A servo behind a walking robot's hip drives the leg through a pair of spur gears. This is the wheel on the servo.

- Datum: the servo's horn face, 44 mm across. Eight M3 threads on a 36 mm circle, a 12 mm pilot 2 mm high, two 3 mm dowels on a 23 mm circle standing 4 mm proud.
- The servo's mounting plate is flush with the datum outside 46 mm diameter and does not turn.
- Mate: module 1.5, 60 teeth, 20°, 90 mm centres, ratio 1:1, teeth 1 to 9 mm from the datum.
- A ball bearing, 15 × 24 × 5 mm, sits in the pelvis plate 16 to 21 mm from the datum. A shoulder on its inner ring may be 17.5 mm across at most.
- Torque 25 N m rated, 40 N m peak, reversing. The servo allows 370 N radially; its own bearing lies about 7 mm behind the datum.
- Greased, without a seal, in turf dust.
- Needed: 24 a year.

At peak the teeth push with 40 / (0.045 × cos 20°) = 950 N, more than twice what the servo may carry. The wheel therefore runs in the second bearing too. The servo then keeps 950 × 13.5 / 25.5 = 500 N at peak, still 130 N over its rating, and 310 N at rated torque. So the wheel misses the 40 N m peak, and no shape of it cures that while the teeth and both bearings lie where they do: the servo's current limit must hold the torque to 28 N m, which leaves 350 N on the servo. The full peak needs either a servo that may carry 500 N, or the ball bearing 7 mm nearer to the teeth, in a raised seat on the pelvis plate. There it would take 620 N and leave the servo 950 × 6.5 / 18.5 = 330 N. The lead engineer has to choose between the lower peak, the stronger servo and the raised seat. The journal fits the plate as it is, and the neck before it is to be shortened by 7 mm only once the plate has that seat. Gear and journal are one piece of quenched and tempered 42CrMo4. Journal and pilot bore are turned in one chucking so that they run true to each other; the teeth are hobbed afterwards.

From the horn outward come a 1 mm boss that clears the fixed plate, the 8 mm toothed rim, a 17.5 mm neck and the 15 mm journal. The 12.03 mm pilot bore runs right through, which leaves a 1.5 mm wall at the journal.

Inside the rim the web is only 4 mm thick, or 5 mm with the boss. That saves weight and sinks the eight M3 screw heads, whose tops lie 8 mm from the horn, below the rim's face at 9 mm. Two 3.03 mm holes fit the dowels. Six windows lighten the web between 44 and 79 mm diameter, with 6 mm spokes.

CAD program (CadQuery, mm):

```python
"""Hip pinion."""

import math
import cadquery as cq


def polar(radius, degrees):
    return radius * math.cos(math.radians(degrees)), radius * math.sin(math.radians(degrees))


def circle_of(radius, count, start=0):
    return [polar(radius, start + 360 * k / count) for k in range(count)]


def spoked(hub, rim, count, spoke, z, height, corner=3.2):
    """The windows between a wheel's hub and its rim, given as diameters; a spoke lies on +x."""
    plane = cq.Workplane("XY", origin=(0, 0, z))
    spokes = (
        plane.polarArray((hub + rim) / 4, 0, 360, count)
        .rect((rim - hub) / 2 + 2, spoke)
        .extrude(height)
    )
    return (
        plane.circle(rim / 2).circle(hub / 2).extrude(height)
        .cut(spokes)
        .edges("|Z").fillet(corner)
    )


CLEARANCE = 3.4  # M3

BIG_HORN = 44
BIG_PILOT = 12
BIG_CIRCLE = 18
DOWEL_D, DOWEL_AT = 3, circle_of(11.5, 2)  # ISO 2338, half in the horn
DOWEL_HOLE = DOWEL_D + 0.03

BALL_BORE = 15
IDLER_WIDE, IDLER_SHOULDER = 5, 17.5
BALL_JOURNAL = BALL_BORE + 0.002
PRESSURE, BACKLASH = 20, 0.12


def flank(module, teeth, radius):
    """Half the angle that an involute tooth fills at that radius, in degrees."""
    base = module * teeth / 2 * math.cos(math.radians(PRESSURE))
    involute = lambda a: math.tan(a) - a
    return math.degrees(
        (math.pi / 2 - BACKLASH / module / 2) / teeth
        + involute(math.radians(PRESSURE))
        - involute(math.acos(min(base / radius, 1)))
    )


def spur(module, teeth, z, width):
    """A spur gear, with a tooth on +x."""
    pitch = module * teeth / 2
    root, radii = pitch - 1.25 * module, [pitch - module, pitch, pitch + module]
    foot = flank(module, teeth, radii[0]) + math.degrees(0.2 * module / root)
    outline = cq.Workplane("XY", origin=(0, 0, z)).moveTo(*polar(root, -foot))
    for k in range(teeth):
        at = 360 * k / teeth
        if k:
            outline = outline.lineTo(*polar(root, at - foot))
        rising = [polar(r, at - flank(module, teeth, r)) for r in radii]
        falling = [polar(r, at + flank(module, teeth, r)) for r in reversed(radii)]
        outline = (
            outline.lineTo(*rising[0])
            .threePointArc(rising[1], rising[2])
            .lineTo(*falling[0])
            .threePointArc(falling[1], falling[2])
            .lineTo(*polar(root, at + foot))
        )
    return outline.close().extrude(width)


PILOT_BORE = BIG_PILOT + 0.03
CENTRE_HALF = 9
HIP_MODULE = 1.5
HIP_TEETH = 60
HIP_GEAR_X = 16
HIP_GEAR_WIDE = 8
HIP_GEAR_BOSS = 1
HIP_HORN_X = HIP_GEAR_X + HIP_GEAR_WIDE + HIP_GEAR_BOSS
MOTOR_SPACER = HIP_HORN_X - CENTRE_HALF
HIP_GEAR_RIM, HIP_SPOKES, PINION_WEB = 79, 6, 5  # both gears are heat-treated steel and run in grease

shoulder, journal, end = IDLER_SHOULDER / 2, BALL_JOURNAL / 2, MOTOR_SPACER + IDLER_WIDE

recess = cq.Workplane("XY", origin=(0, 0, PINION_WEB)).circle(HIP_GEAR_RIM / 2).extrude(HIP_GEAR_WIDE)

hub = (
    cq.Workplane("XZ")
    .polyline([
        (0, 0), (BIG_HORN / 2, 0), (BIG_HORN / 2, HIP_GEAR_BOSS), (shoulder, HIP_GEAR_BOSS),
        (shoulder, MOTOR_SPACER), (journal, MOTOR_SPACER),
        (journal, end - 0.5), (journal - 0.5, end), (0, end),
    ])
    .close()
    .revolve(360, (0, 0, 0), (0, 1, 0))
)

# pilot bore, horn screws and reamed dowel holes
holes = (
    cq.Workplane("XY")
    .circle(PILOT_BORE / 2).extrude(end)
    .pushPoints(circle_of(BIG_CIRCLE, 8)).circle(CLEARANCE / 2).extrude(end)
    .pushPoints(DOWEL_AT).circle(DOWEL_HOLE / 2).extrude(end)
)

result = (
    spur(HIP_MODULE, HIP_TEETH, HIP_GEAR_BOSS, HIP_GEAR_WIDE)
    .cut(spoked(BIG_HORN, HIP_GEAR_RIM, HIP_SPOKES, 6, HIP_GEAR_BOSS, HIP_GEAR_WIDE))
    .cut(recess)
    .union(hub)
    .cut(holes)
)
```
